At the end of each arm of a spraying drone, two motors sit one above the other on a clamp round the arm tube; this part is the clamp's lower half. Take the tube's axis, at the pod's middle, as datum. The tube is carbon fibre, 55 mm outside with a 2 mm wall, and has a 6.2 mm hole in its underside at the datum. From the upper half come four M6 bolts on 60 mm along the arm by 76 mm across, measured 45 mm up, their tops leaning 2° toward the aircraft. The lower motor's feet, on the same 60 × 76 pattern for M6, lie on a plane 45 mm down, leaning 5° the same way, with a 2 mm guard, holed 9.6 mm at each foot, trapped above them. Two covers take M3 screws along the arm, 38 mm to each side and 20.5 mm down. Together the rotors lift 690 N, and each motor's torque peaks at 32 N m. We need 120,000 a year, proof against farm chemicals.

Two bolt patterns at different angles, a saddle and side screws have to meet in one light piece, so I die-cast it in A380, coat it, and afterwards only drill, face and tap it.

The saddle is 60 mm long with a 3.5 mm wall. It stops 0.5 mm below the tube's axis, so the bolts squeeze the tube before the halves touch. A 5.9 mm peg enters the tube's hole and keeps the pod from turning round the arm.

Four columns, 13 × 10.6 mm at the root, run from the split to the motor's feet. Each is tapped M6 from both ends, along the axis of the motor it serves, and ribs join them in pairs. The upper bolts therefore pull this half up against the tube. The columns end 2 mm short of the feet, and a 9.2 mm boss on each goes through the guard, so the motor seats on metal and not on plastic. Cast lead holes guide the drills. Left bare under the covers, the part wouldn't be proof against farm chemicals: where fertiliser wets the joint, aluminium touching the carbon fibre tube corrodes fast. So it gets an epoxy electrocoat of about 0.025 mm all over, put on before the drilling. To leave room for the coat, the saddle is cast 0.05 mm wider than the tube, and the columns 0.025 mm shorter. The threads are cut through the coat, but stay at least 7.5 mm from the tube. Epoxy creeps under a tight screw and lets it slacken, so each boss is cast 0.3 mm too long, and a shoulder on the drill for the motor's screws faces it back to bare metal. The upper half's designer is asked for the same coat, room and facing. The coated part's resistance to fertiliser still has to be tested, clamped on its tube.

The part in CadQuery (millimetres):

```python
"""Lower mount."""

import math
import cadquery as cq

SIDES = (1, -1)
DRAFT = 1
PITCH = {3: 0.5, 6: 1}
TAP_DRILL = {3: 2.5, 6: 5}


def tan(degrees):
    return math.tan(math.radians(degrees))


def point(place, *xyz):
    """A point of a placed frame, in the frame round it."""
    return (place * cq.Location(xyz)).toTuple()[0]


TUBE_D, TUBE_BORE = 55, 51
MOUNT_HALF, UPPER_TILT, LOWER_TILT = 45, 2, 5
MOUNT_LENGTH, CLAMP_GAP, COLUMN = 76, 1, 13
FOOT_X, FOOT_Y = 30, 38
FEET = [(i * FOOT_X, j * FOOT_Y) for i in SIDES for j in SIDES]
GUARD_T = 2
COAT, SKIM = 0.025, 0.3  # epoxy electrocoat, not drawn but given room; what is faced off the bosses with it
UPPER_SEAT = cq.Location((0, 0, MOUNT_HALF), (0, -UPPER_TILT, 0))
LOWER_SEAT = cq.Location((0, 0, -MOUNT_HALF), (0, 180 - LOWER_TILT, 0))
POD_SCREW_X, POD_SCREW_Z = FOOT_X + COLUMN / 2 - 0.25, -20.5
# place, thread and depth of each tapped hole, which goes down along -z of its place
LOWER_MOUNT_BORES = [
    *[(UPPER_SEAT * cq.Location((x, y, -MOUNT_HALF - CLAMP_GAP / 2 - x * tan(UPPER_TILT))), 6, 12.5) for x, y in FEET],
    *[(LOWER_SEAT * cq.Location((x, y, 0)), 6, 13) for x, y in FEET],
    *[(cq.Location((i * POD_SCREW_X, j * FOOT_Y, POD_SCREW_Z), (0, i * 90, 0)), 3, 7.5) for i in SIDES for j in SIDES],
]


def drill(d, depth):
    """A tapped hole with its drill's point; it is drilled three pitches deeper."""
    core, deep = TAP_DRILL[d] / 2, depth + 3 * PITCH[d]
    return (
        cq.Workplane("XZ")
        .polyline([(0, 1), (d / 2, 1), (d / 2, -depth), (core, -depth), (core, -deep), (0, -deep - core / tan(59))])
        .close()
        .revolve(360, (0, 0, 0), (0, 1, 0))
    )


def level(z):
    return cq.Workplane("XY", origin=(0, 0, z))


def on_seat(z):
    return cq.Workplane(cq.Plane(LOWER_SEAT)).workplane(offset=z)


# A saddle on the arm tube, with four columns under a motor's feet
start, top = -CLAMP_GAP / 2, -(MOUNT_HALF + 6)
near, far = POD_SCREW_Z + 2.3, POD_SCREW_Z - 2.3
lead_d = 4.5

mount = (
    cq.Workplane("YZ")
    .circle((TUBE_D + 7) / 2)
    .extrude(FOOT_X, both=True)
    .cut(level(start).rect(100, 100).extrude(TUBE_D - start))
    .union(level(start).rect(2 * FOOT_X, 2 * FOOT_Y + 6).extrude(-5 - start, taper=DRAFT))
    .union(
        level(start)
        .pushPoints([(FOOT_X, 0), (-FOOT_X, 0)])
        .rect(4.5, 2 * FOOT_Y)
        .extrude(top - start, taper=DRAFT)
    )
)

column = (
    level(start)
    .placeSketch(cq.Sketch().rect(COLUMN, 10.6).vertices().fillet(3))
    .extrude(top - start, taper=DRAFT)
)
for x, y in FEET:
    mount = mount.union(column.translate((x, y, 0)))

mount = (
    mount.cut(on_seat(-GUARD_T - COAT).rect(120, 120).extrude(20 + GUARD_T + COAT))
    .union(on_seat(-GUARD_T - 0.2).pushPoints(FEET).circle(9.2 / 2).extrude(GUARD_T + 0.2 + SKIM, taper=6))
    # leads for the drill
    .cut(
        level(start)
        .pushPoints([(x + 1.8, y) for x, y in FEET])
        .circle(lead_d / 2)
        .extrude(near - start, taper=DRAFT)
    )
)
for x, y in FEET:
    z = point(LOWER_SEAT, x, y, 1)[2]
    lead = level(z).pushPoints([point(LOWER_SEAT, x, y, -8)[:2]]).circle(lead_d / 2).extrude(far - z, taper=DRAFT)
    mount = mount.cut(lead)

mount = mount.cut(cq.Workplane("YZ").circle(TUBE_D / 2 + COAT).extrude(MOUNT_LENGTH, both=True))

# the peg that clocks the pod on the tube
mount = mount.union(level(-TUBE_D / 2 - 1).circle(5.9 / 2).extrude((TUBE_D - TUBE_BORE) / 2 + 1, taper=3))

# the drill's shoulder faces the bosses to bare metal
mount = mount.cut(on_seat(0).pushPoints(FEET).circle(12 / 2).extrude(2))
for place, d, depth in LOWER_MOUNT_BORES:
    mount = mount.cut(cq.Workplane(obj=drill(d, depth).val().moved(place)))

result = mount
```
